- Steadies the rear of a small gearmotor whose front is bolted to another support.
- The motor's can is 24.4 mm across. From its rear face at x = 0, it is free for a support up to x = 28, where its vents begin.
- The motor axis lies 25 mm above a flat 2 mm metal floor and 15.5 mm from an upright wall. The floor can be drilled and is reached from below.
- The support is pushed onto the can from the rear, and the pair then slides along the floor into place.
- Load: its share of a 94 g motor. The front support takes the torque.
- Indoors. One a year.

The load is under a newton, so this piece is about position. I print it in PETG and bore it afterwards to 24.45 mm, 0.05 mm over the can, so that it steadies the motor and can still be pushed on by hand. Both ends of the bore have a 0.5 mm lead-in.

The body is 31 mm wide, which puts its side against the wall when the axis is 15.5 mm away. That leaves 3.3 mm of plastic beside the can at mid-thickness. The upright is 7 mm thick.

A foot 6 mm long and 7.5 mm high gives room for two threaded inserts, 16 mm apart, for M3 screws from below. Upright and foot together take 13 mm along the motor, well short of the vents.

CAD program (CadQuery, mm):

```python
"""Rear bracket. Carries the motor's can, and is pushed onto it from the rear.

The flat back (z = 0) stands at x = 14 on the motor; z and the foot point to the motor's rear, so the bracket ends at x = 1.
"""

import cadquery as cq

LEAD_IN = 0.5  # chamfer on seats and bores
M3_CLEAR = 3.4
INSERT_D, INSERT_L = 4, 5.7
BASE_T = 2
WALL_Y = 15.5  # inner face of the upright leg
AXIS_Z = 27
BRACKET_W = 2 * WALL_Y
BRACKET_T = 7
BRACKET_DROP = AXIS_Z - BASE_T
REAR_BRACKET_TOP = 22
REAR_CORNER_R = 3
BRACKET_EDGE_R, HEEL_R, ROOT_R, TOE_R = 2.2, 5, 1, 2.5
FOOT_L, REAR_FOOT_L, FOOT_H = 8, 6, 7.5
HOLE_FROM_TOE, FOOT_HOLE_Y = 4, 8
SNUG_FIT = 0.05  # play of the motor's can in the bore, on the diameter
MOTOR_D = 24.4


def half_section(*points):
    """The face that a turned piece is revolved from, through (radius, z) points."""
    return cq.Workplane("XZ").polyline(points).close()


def bracket_body(thickness, top, corner_r, foot=FOOT_L):
    """An upright with its foot and two insert holes. The shaft axis is z, the flat back is z = 0 and y is up."""
    sole, toe = -BRACKET_DROP, thickness + foot
    body = (
        cq.Workplane("ZY")
        .polyline([(0, sole), (toe, sole), (toe, sole + FOOT_H), (thickness, sole + FOOT_H), (thickness, top), (0, top)])
        .close()
        .extrude(BRACKET_W / 2, both=True)
    )
    for (z, y), radius in (((0, sole), HEEL_R), ((thickness, sole + FOOT_H), ROOT_R), ((toe, sole + FOOT_H), TOE_R)):
        body = body.edges("|X").edges(cq.selectors.NearestToPointSelector((0, y, z))).fillet(radius)
    body = body.edges("|Z").edges(">Y").fillet(corner_r)
    body = body.edges("|Y").filter(lambda edge: edge.Length() > FOOT_H).fillet(BRACKET_EDGE_R)

    holes = cq.Workplane("XZ", origin=(0, sole, toe - HOLE_FROM_TOE)).pushPoints([(-FOOT_HOLE_Y, 0), (FOOT_HOLE_Y, 0)])
    inserts = holes.circle(INSERT_D / 2).extrude(-(INSERT_L + 1), combine=False)
    screws = holes.circle(M3_CLEAR / 2).extrude(-(FOOT_H + ROOT_R), combine=False)
    return body.cut(inserts).cut(screws)


bore = (MOTOR_D + SNUG_FIT) / 2
bracket = bracket_body(BRACKET_T, REAR_BRACKET_TOP, REAR_CORNER_R, REAR_FOOT_L).cut(
    half_section((0, 0), (bore + LEAD_IN, 0), (bore, LEAD_IN), (bore, BRACKET_T - LEAD_IN), (bore + LEAD_IN, BRACKET_T),
                 (0, BRACKET_T)).revolve(360, (0, 0, 0), (0, 1, 0))
)

result = bracket
```
